Each glass side door of a balance slides 159.5 mm to the rear between a lower and an upper track, and a glide glued into each ABS track, 12,000 a year in all, has to keep the push under 4 N. The door is 3 mm thick, 186 mm long and weighs 0.32 kg; fully open it tips, pressing with 6.7 N on the rear end of the lower glide and with 3.6 N up against the other. Measured from the shut door's front edge, the glides may end 203 mm back below and 188 mm back above, and neither may start ahead of that edge. The tracks are 3.8 mm wide, and their floors leave 2.2 mm more than the door's height, of which at least 1 mm must remain as play; cleaning brings water and 70% ethanol.

Friction decides this part. The open door's two reactions add up to 6.7 + 3.6 = 10.3 N. With a coefficient of about 0.2 for PTFE on a ground glass edge, that gives 2 N of drag, half of what is allowed; the real figure is to be tested. PTFE needs no grease, which would collect dust beside the chamber, and neither water nor ethanol attacks it.

The strip is 0.5 mm thick. Two of them leave 1.2 mm of play over the door, enough for the tolerance of cut glass. A width of 3.5 mm drops into the 3.8 mm track and still carries the full 3 mm of the glass.

The length of 186 mm fits the shorter, upper track. Set to the rear in the lower one, the same strip supports the door right to the end, where the load is highest. One plain rectangle therefore serves all four places, and a laser cuts it from sheet without a tool.

Plain PTFE sheet will not do, because glue does not hold on it and the upper strips would drop out of their tracks. The sheet is therefore bought with one face etched for bonding, and that face is glued to the track: downward in the lower track, upward in the upper one. Etching turns it brown, which tells it from the white face that the glass slides on.

The model, in CadQuery:

```python
"""Door glide. The origin is at the middle of its rear end, on the underside; the strip runs forward from there, toward -Y."""

import cadquery as cq

GLIDE_W, GLIDE_L, GLIDE_T = 3.5, 186, 0.5  # PTFE strips in the side doors' tracks, one face etched for bonding

result = cq.Workplane("XY").box(GLIDE_W, GLIDE_L, GLIDE_T, centered=(True, False, False)).translate((0, -GLIDE_L, 0))
```
